- Job: takes the belt drive of an orbital shaker to its driven crank, and carries the counterweight.
- Datum: crank axis; z 0 is the underside of the crank's web.
- Crank web: 31.9 mm diameter, 4.5 mm thick, with M3 threads at (−7, ±8.5). A post with an 11.5 mm collar rises from it at (10, 0).
- Belt: 3 mm round, middle at z 4.5. The motor pulley has 25 mm pitch diameter; the reduction must be 4 to 1.
- Counterweight: flat, bolted against the underside by two M4 screws from above at (−32, ±24). It pulls outward with 11 N at 200 rpm.
- Above: a bearing housing passes close round the post at z 10.5.
- Torque up to 0.4 N m. 3,000 a year.

Four to one from a 25 mm pulley sets the pitch diameter at 100 mm. I turn it from 6061 aluminium. It is light, and groove and centring recess can be cut true to each other.

The groove has 1.7 mm radius for the 3 mm belt and sits 4.5 mm above the underside. The rim stands 1 mm beyond the pitch line, which makes the pulley 102 mm across.

At 8 mm thick it leaves 2.5 mm under the passing bearing housing. A 32 mm recess, 4.5 mm deep, centres it on the crank's web and leaves 3.5 mm of metal over it. The two M3 screws there are countersunk, since raised heads would use up that gap.

A 13 mm hole lets the post's collar through with 0.75 mm all round. The counterweight's two holes are 4.5 mm, plain, and lie well inside the groove.

The part in CadQuery (millimetres):

```python
"""Large pulley."""

import cadquery as cq

THROW = 10
WEB_D = 32
WEB_T = 4.5
WEB_HOLES = [(-7, -8.5), (-7, 8.5)]
BELT_D = 3
PULLEY_PITCH = 100
GROOVE_R = 1.7
GROOVE_RIM = 1
PULLEY_T = 8
POST_HOLE = 13
WEIGHT_HOLES = [(-32, -24), (-32, 24)]
M3_CLEAR = 3.4
M3_SINK = 6.8
M4_CLEAR = 4.5


def sheave(pitch, thickness, level):
    """A pulley's rim with its round groove."""
    middle = (pitch - BELT_D) / 2 + GROOVE_R
    groove = (
        cq.Workplane("XZ")
        .moveTo(middle + BELT_D, level)
        .slot2D(2 * BELT_D + 2 * GROOVE_R, 2 * GROOVE_R)
        .revolve(360, (0, 0, 0), (0, 1, 0))
    )
    return cq.Workplane("XY").circle(pitch / 2 + GROOVE_RIM).extrude(thickness).cut(groove)


web = cq.Workplane("XY").circle(WEB_D / 2).extrude(WEB_T)

result = (
    sheave(PULLEY_PITCH, PULLEY_T, WEB_T)
    .cut(web)  # centres it on the crank's web
    .faces(">Z")
    .workplane(origin=(0, 0, PULLEY_T))
    .pushPoints([(THROW, 0)])
    .hole(POST_HOLE)
    .pushPoints(WEB_HOLES)
    .cskHole(M3_CLEAR, M3_SINK, 90)
    .pushPoints(WEIGHT_HOLES)
    .hole(M4_CLEAR)
)
```
